One bracket has to hold a robot's camera and, below it, an upright sensor board. Measure from the wheel axle: ahead, up, and sideways from the middle.

- Support: two upright seats 33 mm ahead, between walls 30.8 mm apart; 1.7 mm screws 13.4 up, 13.1 each side, driven level from the front. Each seat ends in a lip 7.6 mm under its screw.
- Camera: its axis starts 1.5 mm above the axle and rises 18° ahead. The board, 22 × 14 × 1 mm, has its back 31 mm along that axis, with screws 8.7 mm each side. A 12 mm square lens holder stands 5 mm off its front.
- Sensor board: 16 × 16 × 1 mm, upright, centred at axle height, back 43.3 mm ahead. One 1.7 mm screw, 5.3 mm under its centre; a socket, 4.25 mm deep, on its back, 1.5 mm above the centre. Its plug stands out 2.05 mm further.

In a fall the camera pulls with about 5 N. We build 40,000 a year, indoors only.

Camera and supports disagree by 18°, so one of them must lie askew in the mould. I draw the piece along the lens's axis, as most of its features follow it.

A 1.6 mm plate has a 12.2 mm square hole for the lens holder and two bosses behind it for the camera's screws. Cheeks 1.2 mm thick stiffen it against the 5 N, and carry two upright ears that lie on the seats. The ears' holes lean with the draw. Over 1.6 mm that costs 0.5 mm, so they are 2.3 mm wide and still pass a 1.7 mm screw.

In front, two rails and a boss are cut to the upright plane and hold the sensor board with 0.1 mm of play a side. An opening in the plate makes room for its plug.

That board's screw hole can't be moulded in this draw. It is drilled afterwards, 1.4 mm wide. Black ABS keeps reflections from the lens.

The part in build123d (millimetres):

```python
"""Camera carrier. Built along the lens's axis: z runs ahead along it from its start, 1.5 mm above the axle; x is sideways, and y up, square to the axis."""

import math
from build123d import *

CROWN_R = 48
RISE = 1.5  # the lens's axis starts this far above the axle
DRAFT = 0.6
RIB = 1.2
FIT = 0.1  # play a side in moulded seats
LENS_TILT = 18
RECEIVER_WINDOW_Z = 13.4
PLATE_IN = 15.4
BOSS_D = 4.4
CLEAR = 2.3
SMALL_PILOT = 1.35
SMALL_BOSS_D = 3.8
SMALL_HEAD_ROOM = 4.4
BOARD_W = 2 * PLATE_IN - 0.4
THIN_BOARD_T = 1
SEAT_X = 13.1
END_SEAT = 33
CARRIER_BACK, CARRIER_T, CARRIER_H, CHEEK = 35, 1.6, 15, (32.7, 38.2)
CAMERA_BACK = 31
CAMERA_HOLDER = 12
CAMERA_SCREW = 8.7
SENSOR_BOARD = 16
SENSOR_BACK = 43.3
SENSOR_RAIL = (2.2, 9)
SENSOR_SCREW, SENSOR_DRILL, SENSOR_DRILL_L = -5.3, 1.4, 6
SENSOR_PLUG = (0, 1.5)
BASE = (Align.CENTER, Align.CENTER, Align.MIN)
TOP = (Align.CENTER, Align.CENTER, Align.MAX)
SLOPE = math.tan(math.radians(DRAFT))


def polar(r, angle):
    return r * math.cos(math.radians(angle)), r * math.sin(math.radians(angle))


def facing(tilt, way=-1):
    """A plane RISE above the axle, or below it if tilt is negative, that looks out at the front (way -1) or the back (1), tilt degrees up."""
    out, up = polar(1, tilt)
    return Plane((0, 0, math.copysign(RISE, tilt)), x_dir=(-way, 0, 0), z_dir=(0, way * out, up))


CAMERA = facing(LENS_TILT)
SENSORS, EARS = (CAMERA.location.inverse() * Pos(0, -y, z) * Plane.XZ.location for y, z in ((SENSOR_BACK, 0), (END_SEAT, RECEIVER_WINDOW_Z)))  # on the carrier


def pilot(d, depth):
    """A cored hole for a thread-forming screw, from z = 0 down."""
    with BuildPart() as hole:
        Cone(d / 2 - depth * SLOPE, d / 2, depth, align=TOP)
    return hole.part


drilled = True

camera_screws = [(way * CAMERA_SCREW, 0, CAMERA_BACK + THIN_BOARD_T) for way in (-1, 1)]
front, half, cheek = CARRIER_BACK + CARRIER_T, SENSOR_BOARD / 2 + FIT, SEAT_X - SMALL_HEAD_ROOM / 2
boss, socket, middle = ((SENSORS * Pos(0, z, -behind)).position.Y for z, behind in ((SENSOR_SCREW, 1), (SENSOR_PLUG[1], 6), (0, 0)))
foot, screw = ((EARS * Pos(0, z, ahead)).position.Y for z, ahead in ((-CARRIER_H / 2, 0), (0, CARRIER_T / 2)))
with BuildPart() as ears:  # they stand upright, on the two seats
    with BuildSketch():
        with Locations((0, foot)):
            Rectangle(BOARD_W, CARRIER_H / 2 - foot - 2, align=(Align.CENTER, Align.MIN))
        Rectangle(2 * cheek - RIB, 2 * CARRIER_H, mode=Mode.SUBTRACT)
        with Locations(*[(way * SEAT_X, screw) for way in (-1, 1)]):
            Circle(CLEAR / 2, mode=Mode.SUBTRACT)
    extrude(amount=CROWN_R)
    with Locations(EARS):
        Box(2 * BOARD_W, 2 * CARRIER_H, CARRIER_T, align=BASE, mode=Mode.INTERSECT)
with BuildPart() as stand:  # two rails and a boss, cut to the upright sensor board
    with BuildSketch(Plane.XY.offset(front)):
        with Locations(*[(way * half, middle) for way in (-1, 1)]):
            Rectangle(*SENSOR_RAIL)
        with Locations((0, boss)):
            Circle(BOSS_D / 2)
    extrude(amount=8, taper=DRAFT)
    with Locations(SENSORS):
        Box(2 * half, 30, 10, align=BASE, mode=Mode.SUBTRACT)
    split(bisect_by=Plane(SENSORS).offset(THIN_BOARD_T - 2 * FIT), keep=Keep.BOTTOM)
with BuildPart() as carrier:
    with BuildSketch(Plane.XY.offset(CARRIER_BACK)):
        with Locations((0, RIB / 2)):
            Rectangle(2 * cheek, CARRIER_H + RIB)
        RectangleRounded(2 * cheek - RIB, BOSS_D / 2 + 0.5 - boss, 2, align=(Align.CENTER, Align.MAX))
        RectangleRounded(CAMERA_HOLDER + 2 * FIT, CAMERA_HOLDER + 2 * FIT, 1, mode=Mode.SUBTRACT)
        with Locations((0, socket)):  # the sensor board's plug
            RectangleRounded(10, 7, 1, mode=Mode.SUBTRACT)
    extrude(amount=CARRIER_T)
    with BuildSketch(Plane.XY.offset(front)):  # cheeks, which carry the ears, and a stiffener between them
        with Locations((0, RIB / 2)):
            Rectangle(2 * cheek, CARRIER_H + RIB)
        Rectangle(2 * (cheek - RIB), CARRIER_H, mode=Mode.SUBTRACT)
    extrude(amount=CHEEK[1] - front, taper=DRAFT)
    with BuildSketch(Plane.XY.offset(CARRIER_BACK)), GridLocations(2 * cheek - RIB, 0, 2, 1):
        Rectangle(RIB, CARRIER_H)
    extrude(amount=CHEEK[0] - CARRIER_BACK, taper=DRAFT)
    add(ears.part)
    add(stand.part)
    with Locations(*camera_screws):
        Cone(SMALL_BOSS_D / 2, SMALL_BOSS_D / 2 + 0.1, front - CAMERA_BACK - THIN_BOARD_T, align=BASE)
        add(pilot(SMALL_PILOT, 6), rotation=(180, 0, 0), mode=Mode.SUBTRACT)
    if drilled:
        with Locations(SENSORS * Pos(0, SENSOR_SCREW)):
            Hole(SENSOR_DRILL / 2, SENSOR_DRILL_L)

result = carrier.part
```
